Four camera modules, 134 g and 4.1 W together, must keep one common aim inside a drone's camera head and lose their heat to its case. From the head's axis, seen from the front, they centre on (-13, -11), (14.5, -12.5), (16, 15) and (-10, 15) mm, each with two M2 threads offset from its centre by ±(8.5, 7.5), ±(7.5, 6.5), ±(5.5, 3) and ±(9, 3.5). Their 3.6 × 7.6 mm plugs reach back to a circuit board 1.8 mm behind this part, whose own socket needs an 11 × 7 mm opening at (16, 3). Case posts with M2 threads stand at (±27, ±15); the room is 59 × 54 mm, less columns in the corners, beyond ±23 and ±20.5 and rounded to 3.5 mm radius. Yearly need: 20,000.

One flat plate gives all four modules the same seat, so their aim depends on a single face. Aluminium 5052 sheet, 2 mm thick, is stiff enough for 134 g and conducts the heat to the four case posts.

The outline is a cross, 58.6 × 50 mm, that steps in at the corners to clear the case's columns. Blanking forms it together with five windows. The four for the module plugs are 0.8 mm larger than the plugs, so the screws, not the plugs, locate the modules.

All twelve screw holes are drilled in one jig, which keeps the modules in line with each other. The eight module holes are countersunk from behind. Their heads lie flush, as only 1.8 mm separates plate and circuit board. Two of these countersinks, 4.6 mm wide, lie close to the outline's inner corners. With steps at ±19.5 mm and corners of 1 mm radius they would break through it: by 0.5 mm at (-21.5, -18.5) and by 0.1 mm at (21.5, 18). The steps therefore lie at ±20 mm and their inner corners have a radius of 3 mm, which leaves a rim of 0.7 mm and still clears the rounded columns by 0.5 mm.

The model, in FreeCAD:

```python
"""Optics carrier."""

import math
import FreeCAD as App
import Part
from FreeCAD import Vector

SIDES = (-1, 1)
CLEARANCES = {2: 2.2, 2.5: 2.7, 3: 3.2}
ZOOM_AT = (13, -11)
THERMAL_AT = (-14.5, -12.5)
WIDE_AT = (-16, 15)
LASER_AT = (10, 15)
CARRIER = 2
CARRIER_POSTS = [(s * 27, t * 15) for s in SIDES for t in SIDES]
MODULE_PLUG = (3.6, 7.6)


def oblong(w, h, r, at=(0, 0)):
    return [(at[0] + a * w / 2, at[1] + b * h / 2, r) for a, b in ((-1, -1), (1, -1), (1, 1), (-1, 1))]


def outline(corners):
    """A closed wire through corners (x, y, radius)."""
    spots = [Vector(x, y, 0) for x, y, r in corners]
    bends = []
    for k, (x, y, r) in enumerate(corners):
        tip = spots[k]
        before = (tip - spots[k - 1]).normalize()
        after = (spots[(k + 1) % len(spots)] - tip).normalize()
        half = math.acos(before.dot(after)) / 2
        reach = r * math.tan(half)
        middle = tip + (after - before).normalize() * (r / math.cos(half) - r)
        bends.append((tip - before * reach, middle, tip + after * reach))
    edges = []
    for bend, following in zip(bends, bends[1:] + bends[:1]):
        edges.append(Part.Arc(*bend).toShape())
        edges.append(Part.LineSegment(bend[-1], following[0]).toShape())
    return Part.Wire(edges)


def drilled(at, d, depth):
    """A hole that is drilled after blanking."""
    return Part.makeCylinder(d / 2, depth, at)


def sunk(at, m, depth):
    r, wide = CLEARANCES[m] / 2, round(2.24 * m + 0.1, 1) / 2
    deep = wide - r
    mouth = Part.makeCone(wide, r, deep, at)
    return mouth.fuse(drilled(at + Vector(0, 0, deep), CLEARANCES[m], depth - deep))


OPTICS = [(name, -y, z) for name, (y, z) in (("Zoom camera", ZOOM_AT), ("Thermal camera", THERMAL_AT), ("Wide camera", WIDE_AT), ("Laser rangefinder", LASER_AT))]  # seen from the front
CAMERA_SOCKET = (16, 3)


def cross(long, short, inner=1):
    """The outline of two oblongs laid across each other, each given by its corner, with the radius of the inner corners."""
    quarter = [(*long, 1), (short[0], long[1], inner), (*short, 1)]
    half = quarter + [(-x, y, r) for x, y, r in quarter[::-1]]
    return [(s * x, s * y, r) for s in (1, -1) for x, y, r in half]


CARRIER_OUTLINE = cross((29.3, 20), (22.5, 25), 3)  # the inner corners leave a rim round two countersinks
CARRIER_WINDOWS = [oblong(MODULE_PLUG[0] + 0.8, MODULE_PLUG[1] + 0.8, 1, at) for _, *at in OPTICS] + [oblong(11, 7, 1, CAMERA_SOCKET)]


def module_feet(name):
    w, h = MODULES[name]
    return [(s * (w / 2 - 2.5), s * (h / 2 - 3.5)) for s in SIDES]


def carrier_holes():
    return ([sunk(Vector(x + u, y + v, 0), 2, CARRIER + 1) for name, x, y in OPTICS for u, v in module_feet(name)]
            + [drilled(Vector(x, y, 0), CLEARANCES[2], CARRIER + 1) for x, y in CARRIER_POSTS])


MODULES = {  # sizes
    "Zoom camera": (22, 22),
    "Thermal camera": (20, 20),
    "Wide camera": (16, 13),
    "Laser rangefinder": (23, 14),
}

carrier = Part.Face(outline(CARRIER_OUTLINE)).extrude(Vector(0, 0, CARRIER))
carrier = carrier.cut([Part.Face(outline(window)).extrude(Vector(0, 0, CARRIER)) for window in CARRIER_WINDOWS])
carrier = carrier.cut(carrier_holes())

result = carrier
Part.show(result)
```
